The tilt drive of a submersible camera ends in a gear that must turn its shaft and yet slip when a snag holds it. It meshes at 30 mm centres with a stainless pinion of 15 teeth, module 0.8, 20 degrees, profile shift +0.3 and 7 mm face, to reduce the speed four times; it sits on an 11.95 mm hub between two phenolic washers, 25 mm across with a 12.2 mm hole, which press on it with about 770 N. Slip comes at 2.9 N m, the space is dry, and 200 wheels are needed a year.

Four to one from 15 teeth gives 60 teeth, a 48 mm pitch circle. The pinion's shift of +0.3 is answered by −0.3 here, which keeps the centres at 30 mm.

The wheel has no key. Its bore is 12 mm, so it runs free on the hub, and the washers alone pass the torque. With friction of 0.2 on two faces at a mean radius of 9.7 mm, 770 N holds about 3 N m. The flat faces are the clutch's running surfaces, so there is no boss or recess in them.

At slip the teeth carry 2.9 / 0.024 = 121 N. Over a 6 mm face that is about 60 MPa at the root, well within free-cutting brass. The face is 1 mm narrower than the pinion's, so a small axial error costs no contact.

Brass runs well against stainless teeth and cuts quickly. The blank is turned and reamed, then hobbed true to the bore.

The part in build123d (millimetres):

```python
"""Tilt wheel."""

import math
from build123d import *

BREAK = 0.3
MODULE, PRESSURE_ANGLE, SHIFT, BACKLASH = 0.8, 20, 0.3, 0.05
TILT_TEETH = 60
WHEEL_W = 6
TILT_CLUTCH_D = 12
CUT = Mode.SUBTRACT


def polar(radius, angle):
    return radius * math.cos(math.radians(angle)), radius * math.sin(math.radians(angle))


def tip_d(teeth, shift):
    return MODULE * (teeth + 2 + 2 * shift)


def rod(d, z0, z1, mode=Mode.ADD):
    with Locations((0, 0, (z0 + z1) / 2)):
        Cylinder(d / 2, abs(z1 - z0), mode=mode)


def bore(d, z0, z1):
    rod(d, z0, z1, CUT)


def rims(builder, *circles):
    """The round edges about the z axis, each given as (diameter, height)."""
    round_edges = builder.edges().filter_by(GeomType.CIRCLE)
    return [e for e in round_edges for d, z in circles if abs(e.radius - d / 2) < 1e-3 and (e.arc_center - Vector(0, 0, z)).length < 1e-3]


def tooth_outline(teeth, shift):
    """Involute teeth, the first one on +x."""
    alpha, pitch_r = math.radians(PRESSURE_ANGLE), MODULE * teeth / 2
    base_r, tip_r, root_r = pitch_r * math.cos(alpha), tip_d(teeth, shift) / 2, pitch_r + MODULE * (shift - 1.25)
    thickness = MODULE * (math.pi / 2 + 2 * shift * math.tan(alpha)) - BACKLASH

    def half_angle(r):
        roll = math.acos(min(base_r / r, 1))
        return math.degrees(thickness / (2 * pitch_r) + math.tan(alpha) - alpha - math.tan(roll) + roll)

    foot_r = max(base_r, root_r + 0.3 * MODULE)
    flank = [(r, half_angle(r)) for r in (foot_r, (foot_r + tip_r) / 2, tip_r)]
    step = 360 / teeth
    with BuildSketch() as outline:
        with BuildLine():
            for a in (k * step for k in range(teeth)):
                ThreePointArc(*(polar(r, a - h) for r, h in flank))
                Line(polar(tip_r, a - flank[2][1]), polar(tip_r, a + flank[2][1]))
                ThreePointArc(*(polar(r, a + h) for r, h in flank))
                ThreePointArc(polar(foot_r, a + flank[0][1]), polar(root_r, a + step / 2), polar(foot_r, a + step - flank[0][1]))
        make_face()
    return outline.sketch


teeth = TILT_TEETH
hole = TILT_CLUTCH_D

with BuildPart() as wheel:
    extrude(tooth_outline(teeth, -SHIFT), amount=WHEEL_W)
    bore(hole, 0, WHEEL_W)
    chamfer(rims(wheel, (hole, 0), (hole, WHEEL_W)), BREAK)

result = wheel.part
```
